A mower's cutter motor hangs in a cup that moves up and down through a hole in the housing's floor. This part closes the gap round the cup. Datum: the cup's axis and its lower face, mm.

- Cup: 66 across at its lower face, 67.5 higher up.
- A plate under the cup clamps the lower edge in a gap of 1.6. Its hole is 41 across, and four bosses of 7.5 stand through the gap at radius 27.
- The floor lies 43 above at the middle setting, 22.5 and 63.5 at the ends. Its hole is 72 across.
- A ring clamps the upper edge under that floor, also in a gap of 1.6, between radius 48.5 and 55.
- It may add little to the hand force on the height dial.
- Grass, stones, hose jets, ozone, frost. 20,000 a year.

The seal has to follow 41 mm of travel with little force, so it should fold, not stretch. Seven flanks run between radius 37 and 46. Each is √(9² + 5.6²) = 10.6 mm long, 74 mm together, more than the 63.5 needed at full reach. Closed up, seven walls of 0.8 mm stack to under 6 mm. Moulding it at the middle height splits the bending between both ends of travel.

EPDM stands ozone and frost, and its thin folds stretch off the core of a rubber mould. The inner folds clear the cup by more than 2 mm.

Each lip is 1.2 mm thick with a bead 0.8 mm high. In the 1.6 gap only the bead is squeezed, by 0.4 mm, so modest screws press it hard on a narrow line. The lower bead runs outside the four boss holes, so they need no seal of their own.

The part in build123d (millimetres):

```python
"""Bellows. As it sits at the middle height; z = 0 at the mower's blades, 29 below the cup's lower face."""

import math
from build123d import *

DRAFT = 1
BIG = 3.9
BOSS = 2
CUT = 40
GUARD_SCREW_R = 27
GUARD_HOLE = 41
CUP_Z = 29
CUP_R = 33
WELL_Z = 112
FOLD_R = (37, 46)
FOLDS = 4
BELLOWS_T = 0.8
BELLOWS_LIP = 2
BELLOWS_RIM = 54
BEAD_W, BEAD_H = 1.8, 0.8  # only this bead of each lip is squeezed


def lean(height, angle=DRAFT):
    return abs(height) * math.tan(math.radians(angle))


def profile(*points):
    """A face in the XZ plane, to revolve about z or to extrude along y."""
    return Face(Wire.make_polygon([(x, 0, z) for x, z in points]))


def cone(d, root, tip, angle=DRAFT):
    """Along z with draft, d across at its tip."""
    plane = Plane((0, 0, root), x_dir=(1, 0, 0), z_dir=(0, 0, tip - root))
    return Solid.make_cone(d / 2 + lean(tip - root, angle), d / 2, abs(tip - root), plane) if angle else Solid.make_cylinder(d / 2, abs(tip - root), plane)


def bore(d, mouth, floor, angle=0):
    add(cone(d, mouth, floor, angle), mode=Mode.SUBTRACT)


def bellows_folds():
    low, high = CUP_Z + 1, WELL_Z - CUT - BELLOWS_LIP - 1
    return [(FOLD_R[k % 2], low + (high - low) * k / (2 * FOLDS - 1)) for k in range(2 * FOLDS)]


low, high, folds = CUP_Z, WELL_Z - CUT - BELLOWS_LIP, bellows_folds()
half = BELLOWS_T / 2 * math.hypot(1, (FOLD_R[1] - FOLD_R[0]) / (folds[1][1] - folds[0][1]))  # the wall, measured level
outer, inner = ([(r + side * half, z) for r, z in folds] for side in (1, -1))
top = high + BELLOWS_LIP
bead = lambda rim, crest: [(rim, crest - BEAD_H), (rim - BEAD_W / 3, crest), (rim - BEAD_W * 2 / 3, crest), (rim - BEAD_W, crest - BEAD_H)]
with BuildPart() as bellows:
    revolve(profile((GUARD_HOLE / 2 + 1, low - BEAD_H), (GUARD_HOLE / 2 + 1, low - BELLOWS_LIP), (outer[0][0], low - BELLOWS_LIP), *outer, (outer[-1][0], high), (BELLOWS_RIM, high),
                    *bead(BELLOWS_RIM, top), (inner[-1][0], top - BEAD_H), *inner[::-1], (inner[0][0], low - BEAD_H), *bead(CUP_R, low)), Axis.Z)
    with PolarLocations(GUARD_SCREW_R, 4):
        bore(BIG * BOSS, low, low - BELLOWS_LIP)

result = bellows.part
```
